Design the open bowl that holds a wood fire outdoors. Heights are from the ground, angles from one handle's middle.

- Rim at 445 mm. A 40 × 5 mm steel band goes round the outside, 800 mm over all, held by 20 rivets spaced 18 degrees, the first at 0, 20 mm down the wall from the rim.
- Two handles, opposite each other. Each has rivets at ±8 degrees, 20 mm down the wall, and at ±6 degrees, 82 mm down; its pads reach 101 mm down. Lift: 210 N each.
- The pedestal's top is at 105 mm, flat to radius 170 mm, with six rivets on a 150 mm circle. A loose 76 × 3 mm strainer lies on it and must end flush with your floor.
- Three tripod feet press on the wall near radius 345 mm, height 263 mm. Each has a level 8 mm peg, axis at 273 mm, that carries 90 N on the wall. Pegs are 120 degrees apart, the first 17.5 degrees from a handle.

All rivets are 8 mm, with tails flush inside. Yearly need: 400.

At 400 a year a drawing die is hard to pay back, so the bowl is spun from a 3 mm DC01 disc. The flat floor and centre hole let the tailstock hold it, and the shape opens steadily to the rim.

The top 115 mm of wall is straight, leaning 12 degrees, so the band and the whole of each handle pad lie on a plain cone. Below it a 315 mm radius runs down to a 60 mm knuckle and the floor, which is flat to radius 170 mm like the pedestal.

The rivet holes are 8.4 mm, countersunk to 12 mm from inside. That takes 1.8 mm of depth and leaves 1.2 mm of sheet; 2 mm sheet would keep only 0.2 mm. The peg holes are 11 mm, so a level 8 mm peg enters a wall that leans there and rests on the lower edge. The floor's opening is 80 mm, which leaves the strainer 2 mm all round.

The part in FreeCAD (millimetres):

```python
"""Bowl."""

import FreeCAD as App
import Part
from FreeCAD import Vector
from math import asin, cos, degrees, radians, sin, sqrt

BOWL_D = 800  # over the band
RIM_Z = 445
SHEET = 3
WALL_LEAN = 12  # of the straight wall, from upright
WALL_L = 115
BELLY_R = 315
KNUCKLE_R = 60
WELL_D = 80  # the floor's opening, in which the strainer lies
BAND_W = 40
BAND_T = 5
BOWL_TURN = 6  # of the handles; with TRIPOD_TURN it sets the first peg 17.5 degrees from a handle
RIVET_HOLE = 8.4
RIVET_SINK_D = 12
RIM_RIVETS = 20
FLOOR_RIVETS, FLOOR_PCD = 6, 150
PEDESTAL_H = 105  # to its flat top
PAD_RIVETS = [(8, BAND_W / 2), (6, 82)]  # degrees from the middle, way down the wall
LEG_D, LEG_L, LEG_LEAN = 15, 1260, 14
TRIPOD_TURN = 11.5  # of the legs, the other way from BOWL_TURN
RING_D, RING_R = 10, 31
EYE_AF = 18
EYE_L = 12
PEG_D = 8
PEG_UP = 12
PEG_HOLE = 11  # in the wall


def sind(angle):
    return sin(radians(angle))


def cosd(angle):
    return cos(radians(angle))


RIM_R = BOWL_D / 2 - (BAND_T + SHEET) * cosd(WALL_LEAN)
FLOOR_Z = PEDESTAL_H + SHEET
BELLY_X = RIM_R - WALL_L * sind(WALL_LEAN) - BELLY_R * cosd(WALL_LEAN)
BELLY_Z = RIM_Z - WALL_L * cosd(WALL_LEAN) + BELLY_R * sind(WALL_LEAN)
BELLY_END = degrees(asin((BELLY_Z - FLOOR_Z - KNUCKLE_R) / (BELLY_R - KNUCKLE_R)))
RIM_PLANE = App.Placement(
    Vector(RIM_R, 0, RIM_Z),
    App.Rotation(
        Vector(cosd(WALL_LEAN), 0, -sind(WALL_LEAN)),
        Vector(sind(WALL_LEAN), 0, cosd(WALL_LEAN)),
        Vector(0, -1, 0),
    ),
)  # x out of the wall, y up along it
EYE_R = RING_R - (EYE_L / 2) ** 2 / (4 * RING_R - 2 * RING_D)
LEG_REACH = EYE_AF / 2 + LEG_L
FOOT_R = EYE_R + LEG_REACH * sind(LEG_LEAN) + LEG_D / 2 * cosd(LEG_LEAN)
FOOT_Z = BELLY_Z - sqrt(BELLY_R**2 - (FOOT_R - BELLY_X) ** 2)
RING_Z = FOOT_Z + LEG_REACH * cosd(LEG_LEAN) - LEG_D / 2 * sind(LEG_LEAN)
PEG_Z = RING_Z - (LEG_REACH - PEG_UP) * cosd(LEG_LEAN)
PEG_HOLE_DIP = degrees(asin((BELLY_Z - PEG_Z + PEG_D / 2) / BELLY_R) - asin(PEG_HOLE / 2 / BELLY_R))


def turn(axis, angle):
    return App.Placement(Vector(0, 0, 0), App.Rotation(axis, angle))


def shift(x, y, z):
    return App.Placement(Vector(x, y, z), App.Rotation())


X, Y, Z = Vector(1, 0, 0), Vector(0, 1, 0), Vector(0, 0, 1)


def on_wall(angle, down):
    """A place on the bowl's outside, so far down from the rim: z out of the wall, y up along it."""
    return turn(Z, angle) * RIM_PLANE * shift(SHEET, -down, 0) * turn(Y, 90)


HANDLE_ANGLES = (-90, 90)
RIM_HOLES = [on_wall(HANDLE_ANGLES[0] + i * 360 / RIM_RIVETS, BAND_W / 2) for i in range(RIM_RIVETS)]
PAD_HOLES = [on_wall(middle + side * angle, down) for angle, down in PAD_RIVETS for middle in HANDLE_ANGLES for side in (-1, 1)]
FLOOR_HOLES = [turn(Z, i * 360 / FLOOR_RIVETS) * shift(FLOOR_PCD / 2, 0, FLOOR_Z) for i in range(FLOOR_RIVETS)]
INNER_HOLES = [hole * shift(0, 0, -SHEET) * turn(X, 180) for hole in RIM_HOLES + PAD_HOLES] + FLOOR_HOLES
PEG_HOLES = [
    turn(Z, 90 + 120 * i - TRIPOD_TURN - BOWL_TURN)
    * shift(BELLY_X, 0, BELLY_Z)
    * turn(Y, PEG_HOLE_DIP)
    * shift(BELLY_R + SHEET, 0, 0)
    * turn(Y, 90)
    for i in range(3)
]


def bowl_line(off=0):
    """The points of a line so far out from the bowl's inside, from the rim to the well."""
    knuckle_x = BELLY_X + (BELLY_R - KNUCKLE_R) * cosd(BELLY_END)
    knuckle_z = FLOOR_Z + KNUCKLE_R

    def belly(dip):
        return Vector(BELLY_X + (BELLY_R + off) * cosd(dip), 0, BELLY_Z - (BELLY_R + off) * sind(dip))

    def knuckle(dip):
        return Vector(knuckle_x + (KNUCKLE_R + off) * cosd(dip), 0, knuckle_z - (KNUCKLE_R + off) * sind(dip))

    return [
        Vector(RIM_R + off * cosd(WALL_LEAN), 0, RIM_Z - off * sind(WALL_LEAN)),
        belly(WALL_LEAN),
        belly((WALL_LEAN + BELLY_END) / 2),
        belly(BELLY_END),
        knuckle((BELLY_END + 90) / 2),
        knuckle(90),
        Vector(WELL_D / 2, 0, FLOOR_Z - off),
    ]


inside, outside = bowl_line(), bowl_line(SHEET)
profile = [
    Part.LineSegment(inside[0], inside[1]),
    Part.Arc(inside[1], inside[2], inside[3]),
    Part.Arc(inside[3], inside[4], inside[5]),
    Part.LineSegment(inside[5], inside[6]),
    Part.LineSegment(inside[6], outside[6]),
    Part.LineSegment(outside[6], outside[5]),
    Part.Arc(outside[5], outside[4], outside[3]),
    Part.Arc(outside[3], outside[2], outside[1]),
    Part.LineSegment(outside[1], outside[0]),
    Part.LineSegment(outside[0], inside[0]),
]
shell = Part.Face(Part.Wire([line.toShape() for line in profile])).revolve(Vector(0, 0, 0), Z, 360)

# the sink's mouth runs on upwards, to clear the hollow of the wall
rivet_hole = Part.Face(Part.makePolygon([
    Vector(0, 0, -2 * SHEET),
    Vector(RIVET_HOLE / 2, 0, -2 * SHEET),
    Vector(RIVET_HOLE / 2, 0, -(RIVET_SINK_D - RIVET_HOLE) / 2),
    Vector(RIVET_SINK_D / 2, 0, 0),
    Vector(RIVET_SINK_D / 2, 0, 2 * SHEET),
    Vector(0, 0, 2 * SHEET),
    Vector(0, 0, -2 * SHEET),
])).revolve(Vector(0, 0, 0), Z, 360)
peg_hole = Part.makeCylinder(PEG_HOLE / 2, 4 * SHEET, Vector(0, 0, -2 * SHEET))

bowl = (
    shell
    .cut([rivet_hole.transformed(place.toMatrix()) for place in INNER_HOLES])
    .cut([peg_hole.transformed(place.toMatrix()) for place in PEG_HOLES])
    .removeSplitter()
)

result = bowl
Part.show(result)
```
